Between a robot joint's motor and its strain wave gear we need a wall that holds the front bearing and keeps grease out of the motor. Datum: the motor housing's front face, plus toward the gear.

- Housing: bore 70.04 mm, outside 90 mm. Windings end at -3.
- Gear: its fixed flange seats at +3, with a 68 mm centring bore. From +5 inward its cup narrows to 49.6 mm.
- Bearing 6805 (25 x 37 x 7), from -2 to +5, with a wave spring 1.6 mm high in front pushing 50 N.
- Shaft seal 32 mm outside, 4 mm wide; its land on the shaft is 24.8 mm, from +5 to +20.
- Twelve M3 and two M2.5 screws pass through on an 84 mm circle; the M3 every 30° from 15°, the M2.5 at 0° and 180°.

The gear's cam must run true to the gear. Each robot has two such joints: 3,000 a year.

This piece decides how true the cam runs, since it centres both the shaft's front bearing and the gear. I turn it from 6061-T6 bar, with spigot, pilot and bearing seat in one chucking, the pilot with a grooving tool behind the flange.

The spigot is 70.03 mm in the housing's 70.04, and the pilot 67.99 mm in the gear's 68. Each has 0.01 mm of play.

A 3 mm flange fills the space between housing and gear, and the M3 screws clamp all three. The wall behind it starts at -2, 1 mm clear of the windings. The pilot's face ends at +4.7, 0.3 mm short of the cup.

The bearing bore is 37 mm and 8.6 mm deep: 7 for the bearing and 1.6 for the compressed spring. A 1 mm lip with a 28 mm hole backs the spring. Beyond it a 32 mm seat takes the seal. The hub round it is 42 mm, which leaves 5 mm of wall and fits inside the cup.

CAD program (FreeCAD, mm):

```python
"""Bearing shield 20. z rises toward the gear; the motor housing's front face, the brief's datum, is at z = 4."""

import math
import FreeCAD as App
import Part
from FreeCAD import Vector

FLANGE = 4  # motor housing's flange
SEAT = 7  # the gear sits on the bearing shield here
BEARING_WIDTH = 7
SPRING_HEIGHT = 1.6
SEAL_WIDTH = 4
SNUG = 0.01  # play of the fits that centre the wave generator and the encoder rings, across
GLUE = 0.04


class LARGE:
    shaft = 25
    bearing = 37
    bearing_top = 9
    seal = 32
    hub = 42
    stator = 70
    seal_z = bearing_top + SPRING_HEIGHT + 1


class GEAR_20:
    motor = LARGE
    od = 90
    circle = 84
    count = 12
    screw = 3
    race = 72


def polar(radius, angle):
    return radius * math.cos(math.radians(angle)), radius * math.sin(math.radians(angle))


def bolt_circle(diameter, count, first=None):
    return [polar(diameter / 2, (180 / count if first is None else first) + 360 * k / count) for k in range(count)]


def chamfered(corners):
    """Corners (radius, z) of a turned section; a third number breaks that corner."""
    points = []
    for before, here, after in zip(corners[-1:] + corners[:-1], corners, corners[1:] + corners[:1]):
        for other in (before, after) if len(here) > 2 else ():
            share = here[2] / math.dist(here[:2], other[:2])
            points.append((here[0] + (other[0] - here[0]) * share, here[1] + (other[1] - here[1]) * share))
        points += [here] * (len(here) == 2)
    return points


def section(corners):
    """The half section of a round piece, to be revolved about z."""
    points = [Vector(r, 0, z) for r, z in chamfered(corners)]
    return Part.Face(Part.makePolygon(points + points[:1]))


def clearance(screw):
    return {2.5: 2.9, 3: 3.4, 4: 4.5, 5: 5.5, 6: 6.6, 8: 9}[screw]


def shield_fits(gear):
    """The diameters that centre the gear on the motor: the spigot in the housing, and the pilot in the flexspline."""
    return gear.motor.stator + GLUE - SNUG, gear.race - 4 - SNUG


def shield_corners(gear):
    m, (spigot, pilot_radius) = gear.motor, (d / 2 for d in shield_fits(gear))
    low, face, step, top = m.bearing_top - BEARING_WIDTH, FLANGE - 2, SEAT + 1.7, m.seal_z + SEAL_WIDTH
    return [(m.shaft / 2 + 1.5, m.seal_z), (m.shaft / 2 + 1.5, m.seal_z - 1), (m.bearing / 2, m.seal_z - 1), (m.bearing / 2, low, 0.4), (spigot, face, 0.3), (spigot, FLANGE),
            (gear.od / 2, FLANGE, 0.3), (gear.od / 2, SEAT, 0.3), (pilot_radius, SEAT), (pilot_radius, step, 0.2), (m.hub / 2, step), (m.hub / 2, top, 0.4), (m.seal / 2, top, 0.4),
            (m.seal / 2, m.seal_z)]


def holes(diameter, places):
    return [Part.makeCylinder(diameter / 2, SEAT - FLANGE + 2, Vector(x, y, FLANGE - 1)) for x, y in places]


gear = GEAR_20

shield = section(shield_corners(gear)).revolve(Vector(0, 0, 0), Vector(0, 0, 1), 360)
shield = shield.cut(holes(clearance(gear.screw), bolt_circle(gear.circle, gear.count))
                    + holes(clearance(2.5), bolt_circle(gear.circle, 2, 0)))

result = shield
Part.show(result)
```
